- Two hand levers draw a server through its last 12 mm into a rack, against sprung couplings, and push it out again. 4,000 levers a year.
- Datum: the lever's 6 mm pivot pin, with the server home.
- The lever works in a 10.6 mm slot, shared with a wave washer that needs 0.8 mm. The slot's floor is 23 mm behind the pin, and its front edge 7 mm ahead.
- Rack guide: a 5 mm wall whose near face is 19 to 20.5 mm from the pin, at right angles to the pull. An opening in it, 11.5 mm long and 15 mm wide, starts 4 mm ahead of the pin.
- On the side away from the guide, a latch hook waits 8.1 mm ahead of the pin. It reaches from 80 to 84.2 mm away.
- Load at the guide: 84 N from the couplings' springs and about 49 N from the server's friction on its rails. A hand should need at most 50 N.
- The latch's body fills the space up to 20 mm ahead of the pin, from 37 to 74 mm away. Fingers need 20 mm between it and the grip.

The lever is a flat outline, so it is laser cut from 6061-T6 plate. It is ground to 9.8 mm, which leaves the washer its 0.8 mm in the slot. The pivot hole is drilled to 6.2 mm.

The claw is 8 mm wide with a round end centred 23 mm from the pin. Turning it through 32 degrees moves it 23 x sin 32° = 12 mm, the travel asked for. Its tip, at 27 mm, passes right through the guide's wall. The 3.5 mm of play in the opening lets the claw change from drawing on the front edge to pushing on the rear one.

The grip is a 10 mm bar with 60 mm of clear length, and stands 25 mm ahead of the latch's body. As the lever closes, its tilted claw bears on the near edge of the guide's wall, at most 20.5 mm from the pin. At mid-grip, 55 mm from the pin, a hand gives 133 x 20.5/55, or just under 50 N, which meets the 50 N asked. The hand's push also helps the server home through the pin, which leaves some room for friction in the lever.

The far end returns toward the server and carries a tooth from 81 to 85 mm. Its sloped leading corner lifts the latch; its flat face then sits 0.1 mm behind the hook, with 3.2 mm of overlap.

CAD program (CadQuery, mm):

```python
"""Lever."""

import cadquery as cq

LEVER_T = 9.8
PIN_D = 6
PIN_PLAY = 0.2
PIN_HOLE = PIN_D + PIN_PLAY
CLAW = 23
CLAW_W = 8

arm = (
    cq.Workplane("XY")
    .polyline([
        (2, -7), (-4, 6), (-55, -18), (-55, -93), (2, -93), (2, -85),
        (-2, -81), (-8, -81), (-8, -85), (-45, -85), (-45, -25),
    ])
    .close()
    .extrude(LEVER_T / 2, both=True)
    .edges("|Z")
    .filter(lambda e: e.Center().x < -40)
    .fillet(5)
)

hub = cq.Workplane("XY").circle(8).extrude(LEVER_T / 2, both=True)

claw = (
    cq.Workplane("XY")
    .center(0, CLAW / 2)
    .slot2D(CLAW + CLAW_W, CLAW_W, 90)
    .extrude(LEVER_T / 2, both=True)
)

lever = (
    arm.union(hub)
    .union(claw)
    .faces(">Z")
    .workplane(origin=(0, 0, 0))
    .hole(PIN_HOLE)
)

result = lever
```
